- We need 20,000 a year of the housing that holds and cools the stator of a 550 W pump motor. The motor draws about 750 W.
- Datum: front face and shaft axis.
- Stator core: 110.09 mm diameter, from 24 to 99 mm. It must not turn under 1.85 N m, even 80 K above room temperature.
- End shields: 109.92 mm spigots, 3 mm long, with seating faces 110 mm apart. Four M5 bolts join them on a 128 mm circle, at 45°.
- Cooling air blows forward from a cowl behind, 132 mm across inside at mid-side, its sides bowed to 138 mm radius.
- Terminal box on top: four M4 screws, 58 mm along by 60 mm across, centred at 39 mm. It seats 64.9 mm above the axis on 3 mm foam, to be squeezed to 1.9 mm. Motor leads rise at 17 mm.
- M4 earth points on the left seen from the fan: one outside, one inside the box at 25 mm, 24 mm off centre.
- Plant rooms are hosed down.

About 200 W has to leave through this housing, so it is aluminium, shrunk directly on the core. The 110 mm bore gives 0.09 mm interference. If the core did not yield, the 4 mm wall would see 0.09/110 × 71,000 = 58 MPa.

Aluminium grows more than steel: 110 × 80 × 10⁻⁵ = 0.09 mm at an 80 K rise, which uses up the grip. A tapped M4 hole over the core therefore takes a set screw.

Die casting in A380 gives the fins at no extra work. They stand in four banks of seven, 12 mm apart and 2 mm thick at the tip, each bank parallel so that one slide can draw it. The tips stay just inside the cowl's outline, in its air stream. The corners between banks are left free for the through bolts.

The top pad is hollow, with a 3.5 mm rim for the foam. Four stops 1.9 mm high set the squeeze, whatever the screw torque. Four cored bosses stand underneath.

The model, in CadQuery:

```python
"""Frame."""

from math import radians, sqrt, tan
import cadquery as cq

DRAFT = 1.5
STOCK = 0.5  # on die-cast faces that are machined
STATOR_D = 110
FRAME_X = 216
FRAME_L = 110
FRAME_R = 59
FIN_PITCH, FINS, FIN_T = 12, 7, 2
PAD_X, PAD_L, PAD_W, PAD_H, PAD_SCREWS = 255, 72, 74, 63, (58, 60)
LEAD_X, LEAD_HOLE, EARTH_X, EARTH_Y, LOCK_X = 233, (16, 24), 241, -24, 277
BOND_X, BOND_Y, BOND_Z = 316, -65, -18  # outside earth screw
FOOT_BOSS_X = (253, 300)
PAD_TAP = (11.4, 12.5)
BOND_TAP = (9.5, 10.6)
COWL_HALF = 68
COWL_BULGE = 140
GASKET_T = 1.9


def section(*points):
    """A half section of (radius, z) corners, revolved."""
    return cq.Workplane("XZ").polyline(points).close().revolve(360, (0, 0, 0), (0, 1, 0))


def ring(outside, bore, length):
    return cq.Workplane("XY").circle(outside / 2).circle(bore / 2).extrude(length)


def rounded(length, width, radius, center=(0, 0)):
    return cq.Sketch().push([center]).rect(length, width).reset().vertices().fillet(radius)


def cored_holes(face, holes, depth):
    """Tapered holes, cast down from a workplane."""
    cone = cq.Solid.makeCone(1.2, 1.55, depth, cq.Vector(0, 0, -depth))
    return face.pushPoints(holes).eachpoint(lambda loc: cone.moved(loc), True)


PAD = cq.Plane((0, PAD_H, PAD_X - FRAME_X), (0, 0, 1), (0, 1, 0))
BOND = cq.Plane((BOND_Y, BOND_Z, BOND_X - FRAME_X), (0, 0, 1), (-1, 0, 0))
PAD_HOLES = [(x * PAD_SCREWS[0] / 2, y * PAD_SCREWS[1] / 2) for x in (-1, 1) for y in (-1, 1)] + [(EARTH_X - PAD_X, EARTH_Y)]
LOCK_HOLE = (LOCK_X - PAD_X, 0)  # a set screw holds the stator when the frame is hot
FRAME_CORE = [(0, -1), (STATOR_D / 2 - 0.25, -1), (STATOR_D / 2 - 1.05, FRAME_L / 2), (STATOR_D / 2 - 0.25, FRAME_L + 1), (0, FRAME_L + 1)]


def frame_casting():
    fins = cq.Workplane("XY")
    for k in range(FINS):  # four banks, each drawn by its own slide; the tips follow the cowl
        y = (k - FINS // 2) * FIN_PITCH
        tip, root = sqrt((COWL_BULGE - 3) ** 2 - y ** 2) - COWL_BULGE + COWL_HALF, FIN_T / 2 + 20 * tan(radians(DRAFT))
        fins = fins.polyline([(tip - 20, y - root), (tip, y - FIN_T / 2), (tip, y + FIN_T / 2), (tip - 20, y + root)]).close()
    fins = fins.extrude(FRAME_L)
    casting = cq.Workplane("XY").circle(FRAME_R).extrude(FRAME_L)
    for k in range(4):
        casting = casting.union(fins.rotate((0, 0, 0), (0, 0, 1), 90 * k))
    casting = casting.edges("|Z").fillet(0.9)
    for end, way, run in ((0, 1, 8), (FRAME_L, -1, 1.5)):
        casting = casting.cut(section((FRAME_R - 0.5, end - way), (FRAME_R - 0.5, end + way), (74, end + run * way), (74, end - way)))

    # pad for the terminal box
    casting = casting.union(cq.Workplane(PAD).placeSketch(rounded(PAD_L, PAD_W, 3)).extrude(-20, taper=-DRAFT))
    casting = casting.cut(cq.Workplane(PAD).pushPoints([(-4, 0)]).rect(PAD_L + 16, PAD_W + 4).extrude(5, taper=-5))
    outline = (
        cq.Sketch()
        .rect(PAD_L - 7, PAD_W - 7)
        .push(PAD_HOLES[:4])
        .rect(8, 8, mode="s")
        .reset()
        .vertices()
        .fillet(2.4)
    )
    bosses = cq.Workplane(PAD).pushPoints([PAD_HOLES[4], LOCK_HOLE]).circle(4.6).extrude(-18, taper=-2)
    well = cq.Workplane(PAD).placeSketch(outline).extrude(-18, taper=2).cut(bosses)
    casting = casting.cut(well)
    # stops, which set the gasket's squeeze
    casting = casting.union(cq.Workplane(PAD).pushPoints(PAD_HOLES[:4]).circle(3.3).extrude(GASKET_T, taper=2))
    casting = casting.union(
        section((0, -STOCK), (FRAME_R - 0.5, -STOCK), (FRAME_R - 0.2, FRAME_L / 2), (FRAME_R - 0.5, FRAME_L + STOCK), (0, FRAME_L + STOCK))
    )
    lead = rounded(*LEAD_HOLE, 4, center=(LEAD_X - PAD_X, 0))
    casting = casting.cut(cq.Workplane(PAD).placeSketch(lead).extrude(-12, taper=3))
    stops = cq.Workplane(PAD).workplane(offset=GASKET_T)
    for holes, depth in (([*PAD_HOLES[:4], LOCK_HOLE], 14), (PAD_HOLES[4:], 11)):
        casting = casting.cut(cored_holes(stops, holes, depth))

    bond = cq.Workplane(BOND).workplane(offset=STOCK)
    casting = casting.union(bond.placeSketch(rounded(10, FIN_PITCH, 1)).extrude(-13.5, taper=-DRAFT))
    casting = casting.cut(cored_holes(bond, [(0, 0)], 11))

    feet = [(y, x - FRAME_X) for x in FOOT_BOSS_X for y in (-30, 30)]
    for x, z in feet:
        foot = cq.Workplane("XZ", origin=(x, -63.5, z))
        casting = casting.union(foot.placeSketch(rounded(FIN_PITCH, 11, 1)).extrude(-18, taper=-DRAFT))
        casting = casting.cut(cq.Workplane("XZ", origin=(x, -63.5, z)).circle(3).extrude(-11, taper=3))
    return casting.cut(section(*FRAME_CORE))


frame = frame_casting().intersect(ring(160, STATOR_D, FRAME_L))
frame = (
    frame.copyWorkplane(cq.Workplane(PAD).workplane(offset=GASKET_T))
    .pushPoints([*PAD_HOLES, LOCK_HOLE])
    .cboreHole(3.3, 4, *PAD_TAP)
)
# faced, and left bare of paint
frame = frame.cut(cq.Workplane(BOND).box(12, FIN_PITCH + 2, 1, centered=(True, True, False)))
frame = frame.copyWorkplane(cq.Workplane(BOND)).pushPoints([(0, 0)]).cboreHole(3.3, 4, *BOND_TAP)

result = frame
```
